- The installer brings a site's cables into a generator set's control cabinet through this plate. He glands them to it in the open, draws it up by their tails and fixes it from above.
- It seats against the underside of a steel box, 380 x 112 mm outside, whose bends take 4 mm at each edge. The box's floor is 2 mm thick.
- Datum: the middle of that floor. It has a window of 320 x 76 mm and four 5.5 mm holes at (±172, ±20).
- Four single-core load cables, one for each phase and neutral, carry 159 A. They run straight up to lugs at x -135, -65, 5 and 75 and need M32 glands.
- Site supply and earth need two M25 glands, with nuts 32 mm across flats.
- Pull on the cables: 100 N by hand.
- Under a canopy, damp, air at 40 °C.
- 200 a year.

Each load cable passes through a hole of its own, so its 159 A magnetises whatever surrounds it. Steel would heat up; aluminium is not magnetic. The plate is laser cut from 5 mm 5052-H32, then drilled and tapped, and stays bare.

At 372 x 104 mm it covers the flat part of the box's underside, and laps the window by 26 mm at the ends and 14 mm along the sides.

Four M5 threads in the plate take screws from above, so nobody has to hold nuts underneath. In 5 mm they have 5 / 0.8 = 6 turns.

The 32.3 mm holes lie on the centre line, straight under their lugs. The two 25.3 mm holes are at x 135 and 38 mm apart, because an M25 nut measures 32 / cos 30° = 37 mm over its corners.

A 100 N pull in the middle gives 100 × 344 / 4 = 8,600 N mm. Across a load hole that is 8,600 / (71.7 × 5² / 6) = 29 MPa, far below yield.

The model, in build123d:

```python
"""Gland plate. The installer glands the cables to it in the open, draws it up by their tails, and screws it from above, through the control door.

The middle of the box's floor, the brief's datum, lies here at x 30, y 100; z = 0 is the floor's underside, on which the plate seats.
"""

from build123d import *

SKIN = 2
BEND_RADIUS = {0.8: 1, 1.5: 1.5, 2: 2, 3: 3, 4: 5, 5: 6, 6: 8, 8: 10, 10: 12}  # inside, by thickness
SHEET_THREAD = 5
GLAND_HOLE = 25.3
GLAND_BOX = (380, 112)
GLAND_BOX_AT = (30, 100)
GLAND_PLATE_T, GLAND_PLATE_PITCH, LOAD_GLAND_HOLE = 5, (344, 40), 32.3  # M32 for each 70 mm2 core
SITE_GLANDS = [(165, 81), (165, 119)]
BAR_PITCH = 70
Z = Vector(0, 0, 1)
CUT = Mode.SUBTRACT


def about(size, middle=0):
    return middle - size / 2, middle + size / 2


def row(pitch, count, middle=0):
    return [middle + (k - (count - 1) / 2) * pitch for k in range(count)]


def corners(pitch, middle=(0, 0)):
    return [(u, v) for u in about(pitch[0], middle[0]) for v in about(pitch[1], middle[1])]


def bend_zone(t):
    return BEND_RADIUS[t] + t


def across(axis, at):
    """The plane square to X, Y or Z; its coordinates are the two other axes, in the order x, y, z."""
    return Plane.YZ.offset(at) if axis.X else Plane.XZ.offset(-at) if axis.Y else Plane.XY.offset(at)


def pads(axis, span, size, places=((0, 0),), radius=0, mode=Mode.ADD):
    """Rectangles, extruded along an axis."""
    with BuildSketch(across(axis, min(span))) as sketch:
        with Locations(*places):
            RectangleRounded(*size, radius) if radius else Rectangle(*size)
    extrude(sketch.sketch, abs(span[1] - span[0]), dir=axis, mode=mode)


def rounds(axis, span, d, places=((0, 0),), bore=0, mode=Mode.ADD):
    """Circles or rings, extruded along an axis."""
    with BuildSketch(across(axis, min(span))) as sketch:
        with Locations(*places):
            Circle(d / 2)
            if bore:
                Circle(bore / 2, mode=CUT)
    extrude(sketch.sketch, abs(span[1] - span[0]), dir=axis, mode=mode)


def holes(axis, span, d, places=((0, 0),)):
    rounds(axis, span, d, places, mode=CUT)


GLAND_PLATE_SCREWS = corners(GLAND_PLATE_PITCH, GLAND_BOX_AT)
BARS_X = row(BAR_PITCH, 4)
LOAD_GLANDS = [(x, GLAND_BOX_AT[1]) for x in BARS_X]

span = (-GLAND_PLATE_T, 0)
with BuildPart() as plate:
    pads(Z, span, [size - 2 * bend_zone(SKIN) for size in GLAND_BOX], [GLAND_BOX_AT], 6)
    holes(Z, span, LOAD_GLAND_HOLE, LOAD_GLANDS)
    holes(Z, span, GLAND_HOLE, SITE_GLANDS)
    holes(Z, span, SHEET_THREAD, GLAND_PLATE_SCREWS)

result = plate.part
```
